A tracked underwater robot has two cross beams. At each beam end a part is needed that joins the beam to a removable track unit.

Datum: the axis of the locating dowel, x forward, z up.

- Beam: rectangular tube 60 wide, 40 high, wall 4, centred 8 above the datum. It runs square to the track unit's wall.
- Track unit: a flat wall with a 10 mm dowel at the datum that stands out 12, and four M8 threads at x = ±46, z = +16 and −19. The screws go in from the beam's side.
- The dowel must carry the unit while the screws go in.
- Load per beam end: 2 kN upward from the track, acting 39 outboard of the wall's face, and 1.7 kN fore and aft.
- Fresh water, sewage and sand.
- 120 a year.

The part has to be a flange that the tube is welded to, with room round the tube for screw heads. I cut it from 8 mm 304 plate on the laser, 120 × 66 with R8 corners. That leaves 14 mm from each screw's centre to the nearest edge. The 13 mm heads stand 9.5 clear of the tube's sides, which is enough for the weld and a key.

The overhung load makes 2 kN × 39 mm = 78 Nm. Over the 35 mm between the screw rows that is 2.2 kN, or 1.1 kN a screw, which is little for M8.

Welding pulls the plate, so the dowel's hole is not cut on the laser. It is drilled to 10.2 in a jig after welding, so that all the beam ends agree. An 8 mm hole beside it, also inside the tube's outline, lets hot air out while the beam is being closed.

The model, in FreeCAD:

```python
"""Beam plate, drawn flat about the dowel's axis: x runs forward, y is the brief's z (up), and the thickness lies along z."""

import FreeCAD as App
import Part
from FreeCAD import Vector

CLEAR = {3: 3.4, 5: 5.5, 6: 6.6, 8: 9, 10: 11, 16: 17}

BEAM_PLATE = (120, 66, 8)
BEAM_BOLTS = [(x, z) for x in (-46, 46) for z in (-19, 16)]
DOWEL_D = 10


def drilled(points, d):
    """Cylinders that cut holes right through the plate."""
    return [Part.makeCylinder(d / 2, BEAM_PLATE[2] + 2, Vector(x, y, -1)) for x, y in points]


length, width, thickness = BEAM_PLATE
piece = Part.makeBox(length, width, thickness, Vector(-length / 2, -width / 2, 0))
corners = [e for e in piece.Edges if abs(e.Length - thickness) < 1e-6]
piece = piece.makeFillet(8, corners)

holes = drilled(BEAM_BOLTS, CLEAR[8])
holes += drilled([(-17, 0)], 8)  # vents the beam
holes += drilled([(0, 0)], DOWEL_D + 0.2)

result = piece.cut(holes)
Part.show(result)
```
